Customers bolt their jigs to this moving worktable of a glue-dispensing robot, and change them often. It rests on two side supports, each 100 mm long, with outer faces 73 mm from the centreline. Between them a fixed cover, 120 mm wide, lies 2 mm below the table's underside. From the table's centre, their M4 clearance holes come up from below at 38 mm fore and aft and 67.75 mm to each side. Our own fixture, 36 x 118 mm, drops on with two pins that stick out 6 mm: one of 3 mm on the right and one of 4 mm on the left, seen from the front, both 11 mm behind the centre and 52 mm to either side. Work and jig weigh up to 10 kg. Glue gets spilled and wiped off. Build 300 a year.

Threads that customers use again and again decide the material. Steel wears less there than aluminium, so I take S235, 10 mm thick, milled, ground on both faces and nickel plated so that glue and damp wipe off. At 100 x 148 mm it weighs 1.2 kg, a modest addition to the 10 kg it carries.

It is far stiffer than it needs to be: 100 N in the middle of the 135.5 mm span bends it 0.003 mm.

A row of ten blind M4 threads, 11.6 mm apart, takes the jigs. It lies 23 mm in front of the centre, clear of our fixture. If these threads ran right through, a jig screw that reaches more than 12 mm below the table's top would strike the fixed cover and could jam the table. So they have 6 mm of thread from above, drilled 8.1 mm deep; that leaves 0.9 mm of steel under the drill's tip.

The fixture's pins get holes of 3.1 and 4.1 mm, so it lifts off by hand and fits one way only. The four fixing threads come from below and stop short of the top, so they add no holes to the working face.

The part in FreeCAD (millimetres):

```python
"""Table. The origin is the centre of its underside; x points to the rear, y to the left as seen from the front."""

import math
import FreeCAD as App
import Part
from FreeCAD import Vector

PITCH = {3: 0.5, 4: 0.7, 5: 0.8, 6: 1.0}
LEAD_IN = 0.5
CARRIAGE_L = 100
TABLE_W, TABLE_T = 148, 10
TABLE_SCREWS = [(x, y) for x in (-38, 38) for y in (-67.75, 67.75)]
TABLE_ROW_X, TABLE_HOLES, TABLE_HOLE_PITCH = -23, 10, 11.6
FIXTURE_X = 6
FIXTURE_PINS = {3: (5, -52), 4: (5, 52)}  # by diameter


def on(face, level, spots):
    """Places on a flat face that looks toward +X, -Y and so on; spots give the other two coordinates."""
    k = "XYZ".index(face[1])
    out = Vector(*(int(face[0] + "1") * (i == k) for i in range(3)))
    turn = App.Rotation(Vector(0, 0, 1), out)
    return [App.Placement(Vector(*p[:k], level, *p[k:]), turn) for p in spots]


def about(centre, spots):
    return [(centre[0] + a, centre[1] + b) for a, b in spots]


def cut_at(part, places, tool):
    return part.cut([tool.transformed(place.toMatrix()) for place in places])


def bored(part, places, d, depth, lead_in=LEAD_IN):
    """A fitting bore with its lead-in."""
    bore = Part.makeCylinder(d / 2, depth, Vector(0, 0, -depth))
    mouth = Part.makeCone(d / 2, d / 2 + lead_in, lead_in, Vector(0, 0, -lead_in))
    return cut_at(part, places, bore.fuse(mouth).removeSplitter())


def tapped(part, places, m, depth):
    """A blind thread, drilled three pitches deeper."""
    core, end = (m - PITCH[m]) / 2, depth + 3 * PITCH[m]
    tip = core * math.tan(math.radians(31))
    thread = Part.makeCylinder(m / 2, depth, Vector(0, 0, -depth))
    drill = Part.makeCylinder(core, end, Vector(0, 0, -end))
    point = Part.makeCone(0, core, tip, Vector(0, 0, -end - tip))
    return cut_at(part, places, thread.multiFuse([drill, point]).removeSplitter())


row = [(TABLE_ROW_X, TABLE_HOLE_PITCH * (k - (TABLE_HOLES - 1) / 2)) for k in range(TABLE_HOLES)]
table = Part.makeBox(CARRIAGE_L, TABLE_W, TABLE_T, Vector(-CARRIAGE_L / 2, -TABLE_W / 2, 0))
table = tapped(table, on("+Z", TABLE_T, row), 4, 6)  # blind, to keep jig screws off the cover below
for d, spot in FIXTURE_PINS.items():
    table = bored(table, on("+Z", TABLE_T, about((FIXTURE_X, 0), [spot])), d + 0.1, TABLE_T)
table = tapped(table, on("-Z", 0, TABLE_SCREWS), 4, 6.1)

result = table.removeSplitter()
Part.show(result)
```
